A hydraulic motor on a dredging scoop sits inside a length of square tube that guards it from stones. The tube is loose and must be held in place, and its open end closed.
- Tube: 110 mm square outside, 3 mm wall, ending level with the motor's end cover.
- The motor's end cover has four M8 threads, 16 mm deep, on a 64 mm square about the tube's middle.
- The motor must come out without cutting or grinding.
- The box may flood; no seal is asked for.
- Fresh water with silt and stones; one per machine, 40 a year.

The motor already offers four threads, so the closing plate can hold the tube as well. It is screwed to the end cover and traps the tube lengthwise. Undo four bolts and the plate comes off.

I make it 116 mm square, 3 mm over the tube on every side, so it still covers the whole wall if the tube sits a little off centre. The corners are rounded to 8 mm.

The plate is 6.35 mm 304, laser-cut, with nothing to machine. At that thickness a stock M8 × 20 bolt reaches 13.6 mm into the 16 mm threads and doesn't bottom. The holes are 9 mm, ordinary clearance for M8.

CAD program (build123d, mm):

```python
"""Motor box end."""

from build123d import *

T6 = 6.35
CLEAR = {3: 3.2, 5: 5.5, 6: 6.6, 8: 9, 10: 11, 12: 13.5, 16: 17.5, 20: 22, 24: 26}  # ISO 273 clearance holes
SIDES = (-1, 1)
MOTOR_BOX = 110
MOTOR_BOX_SCREWS = 64


def corners_of(w, h):
    return [(x * w / 2, y * h / 2) for x in SIDES for y in SIDES]


def holes(d, spots):
    with Locations(*spots):
        Circle(d / 2, mode=Mode.SUBTRACT)


with BuildPart() as end:
    with BuildSketch():
        RectangleRounded(MOTOR_BOX + 6, MOTOR_BOX + 6, 8)
        holes(CLEAR[8], corners_of(MOTOR_BOX_SCREWS, MOTOR_BOX_SCREWS))
    extrude(amount=T6)

result = end.part
```
